A lifting vehicle has two ladder-shaped steel frames, one in its chassis and one under its deck. This part is the rung of both.

- It ties two parallel side members, 40 × 40 mm square steel tubes with 3 mm walls. Their inner faces are 420 mm apart.
- Its top lies flush with theirs, because a flat plate or the battery's rails rest across them.
- Worst load: the whole payload, 4.9 kN, set down on a narrow foot at the middle of one rung in the deck frame.
- Under the deck plate there is 90 mm of height before the lift gear.
- Used indoors and coated with the finished frame.
- Seven per vehicle, 1,400 a year. One part must serve both frames.

A rung that must lie flush between 40 mm tubes is simplest in the same 40 × 40 × 3 S235 tube, sawn square to 420 mm. The shop then stocks one section and welds equal walls together.

The load case is a beam with 4.9 kN at mid-span: 4,905 × 420 / 4 = 515 N m, taking the ends as free to turn. The full section has a modulus of about 4,760 mm³. The welds to the side members close both ends, so the tube needs a vent for the hot air. That is a 5 mm hole through one wall at mid-length, and it cuts the modulus there to about 4,350 mm³. The stress is 118 MPa, half of the 235 MPa yield, so the hole can stay in the middle and the tube has no wrong end.

There are no other holes or cuts, and the same piece fits both frames.

CAD program (CadQuery, mm):

```python
"""Cross tube."""

import cadquery as cq

TUBE, TUBE_WALL, TUBE_R, VENT = 40, 3, 5, 5
RAIL_Y = 230
CROSS_L = 2 * RAIL_Y - TUBE


def box_tube(length, size=TUBE, wall=TUBE_WALL, r=TUBE_R):
    """Along x, about its middle."""
    bore = size - 2 * wall
    outer = cq.Workplane("XY").box(length, size, size).edges("|X").fillet(r)
    inner = cq.Workplane("XY").box(length, bore, bore).edges("|X").fillet(r - wall)
    return outer.cut(inner)


length = CROSS_L

vent = cq.Workplane("XY").circle(VENT / 2).extrude(-TUBE)

result = box_tube(length).cut(vent)
```
